Clean air leaves a robot vacuum's bin at the back and must reach the eye of the fan. This piece is the roof and walls of that passage; a flat floor plate is welded under it. Positions are x to the left and y to the rear of the robot's axis, heights above the ground.
- Floor plate: top face at 51.5 mm.
- Fan eye: 24 mm across, at (−45, −30), opening upward.
- Bin side: a mouth 44 mm wide, centred on x = −76, from 51.5 to 59.5 mm high, ending flat at y = 67.8, where a seal is glued on.
- Fixing: two bosses, 4.8 mm across, tops at 55 mm, at (−92, 22) and (−30, 42), for 2.2 mm screws.
- Leads cross above 69 mm.
- Suction 4,000 Pa; 60,000 a year.

Air has to turn down into the eye, so height matters most there. The channel is 14.7 mm high over the fan: π × 24 × 14.7 = 1,108 mm² round the eye, against 452 mm² in it. Toward the bin the roof slopes down between y = 48 and 60 to the 8 mm mouth. In plan the channel is a smooth lane from a 16 mm radius round the eye, widening to the mouth, with 8 mm radii where the outlines join.

The outside tops out at 68 mm, under the leads. Walls of 1.8 mm are ample: 4,000 Pa on a 44 mm span bends the roof to under 2 MPa.

ABS welds to a floor of the same plastic. With the floor separate, the channel is open below, so a simple core forms it in injection moulding and shuts the mouth on a leaning face. Two hollow ears sit over the bosses, with 2 mm under each screw head.

CAD program (CadQuery, mm):

```python
"""Inlet duct. Leads the clean air from the rear unit to the eye of the fan."""

import math
import cadquery as cq


def polar(radius, angle, centre=(0, 0)):
    return centre[0] + radius * math.cos(math.radians(angle)), centre[1] + radius * math.sin(math.radians(angle))


WALL = 2
DRAFT = 0.6  # hidden faces over 3 mm high
ROOT = WALL / 2
SMALL = 2.2  # thread-forming screws
CLEAR = {SMALL: 2.4}
ROOF_Z = 50
SEAL_Y = 67.8
FAN = (-45, -30)
DUCT_Z, MOUTH_X, MOUTH_W, MOUTH_Z = 68, -76, 44, (51.5, 59.5)
INLET_SCREWS = [(-92, 22), (-30, 42)]


def crossing(a, b, c, d):
    """Where the line through a and b meets the line through c and d."""
    ux, uy, vx, vy = b[0] - a[0], b[1] - a[1], d[0] - c[0], d[1] - c[1]
    t = ((c[0] - a[0]) * vy - (c[1] - a[1]) * vx) / (ux * vy - uy * vx)
    return a[0] + t * ux, a[1] + t * uy


def link_arcs(a, a_radius, b, b_radius):
    """Three points on each of the two arcs of a link."""
    way = math.degrees(math.atan2(b[1] - a[1], b[0] - a[0]))
    spread = math.degrees(math.acos((a_radius - b_radius) / math.dist(a, b)))
    back = [polar(a_radius, way + t, a) for t in (spread, 180, -spread)]
    front = [polar(b_radius, way + t, b) for t in (-spread, 0, spread)]
    return back, front


def link(a, a_radius, b, b_radius):
    """Two circles and the tangents between them."""
    back, front = link_arcs(a, a_radius, b, b_radius)
    outline = (
        cq.Workplane()
        .moveTo(*back[0])
        .threePointArc(back[1], back[2])
        .lineTo(*front[0])
        .threePointArc(front[1], front[2])
        .close()
    )
    return cq.Face.makeFromWires(outline.val())


def prism(outline, start, end):
    """A face extruded from one height to another. It narrows on its way by the draft."""
    face = outline.moved(cq.Location(cq.Vector(0, 0, start)))
    return cq.Workplane(obj=cq.Solid.extrudeLinear(face, cq.Vector(0, 0, end - start), DRAFT))


def across(*corners):
    """A profile in y and z, extruded over the whole width of the duct."""
    return cq.Workplane("YZ", origin=(-120, 0, 0)).polyline(corners).close().extrude(120)


def inlet_outline(grow):
    x0, x1 = MOUTH_X - MOUTH_W / 2 - grow, MOUTH_X + MOUTH_W / 2 + grow
    back, front = link_arcs(FAN, 16 + grow, (MOUTH_X + 3, 40), 17 + grow)
    shoulder = (x0, 43 - grow / 2)
    left = crossing(back[0], front[2], shoulder, (x0 + 15, 27 - grow / 2))
    right = crossing(back[2], front[0], (x1 + 2, 22), (x1, 50))
    outline = (
        cq.Workplane()
        .moveTo(x0, 80)
        .lineTo(*shoulder)
        .lineTo(*left)
        .lineTo(*back[0])
        .threePointArc(back[1], back[2])
        .lineTo(*right)
        .lineTo(x1, 50)
        .lineTo(x1, 80)
        .close()
    )
    face = cq.Face.makeFromWires(outline.val())
    return face.fillet2D(8, [v for v in face.Vertices() if 20 < v.Center().y < 60])


def inlet_body(grow, foot):
    """High over the fan, and low at the mouth."""
    top = DUCT_Z - 0.7 + grow
    body = prism(inlet_outline(grow), foot, DUCT_Z - 1.8 + grow).faces(">Z").edges().fillet(ROOT + grow)
    return body.intersect(
        across(
            (-80, ROOF_Z),
            (85, ROOF_Z),
            (85, MOUTH_Z[1] + grow),
            (60 + grow / 3, MOUTH_Z[1] + grow),
            (46 + grow / 3, top),
            (-80, top),
        )
    )


duct = inlet_body(1.8, MOUTH_Z[0])

# Hollow ears that sit over the bosses of the chassis.
foot = MOUTH_Z[0]
roots = [(MOUTH_X, 26), (MOUTH_X + 22, 36)]
for screw, root in zip(INLET_SCREWS, roots):
    duct = duct.union(prism(link(screw, 4.3, root, 4.3), foot, ROOF_Z + 7))
for screw, root in zip(INLET_SCREWS, roots):
    hollow = link(screw, 2.8, root, 2.8).cut(inlet_outline(1.8)).Faces()[0]
    duct = duct.cut(prism(hollow, foot - 0.5, ROOF_Z + 5))
duct = duct.cut(
    cq.Workplane(origin=(0, 0, ROOF_Z)).pushPoints(INLET_SCREWS).circle(CLEAR[SMALL] / 2).extrude(DUCT_Z - ROOF_Z)
)

duct = duct.cut(inlet_body(0, MOUTH_Z[0] - 0.5))

# The end at the seal leans by the draft.
lean = (DUCT_Z + 1 - ROOF_Z) * math.tan(math.radians(DRAFT))
duct = duct.cut(across((SEAL_Y, ROOF_Z), (100, ROOF_Z), (100, DUCT_Z + 1), (SEAL_Y - lean, DUCT_Z + 1)))

result = duct
```
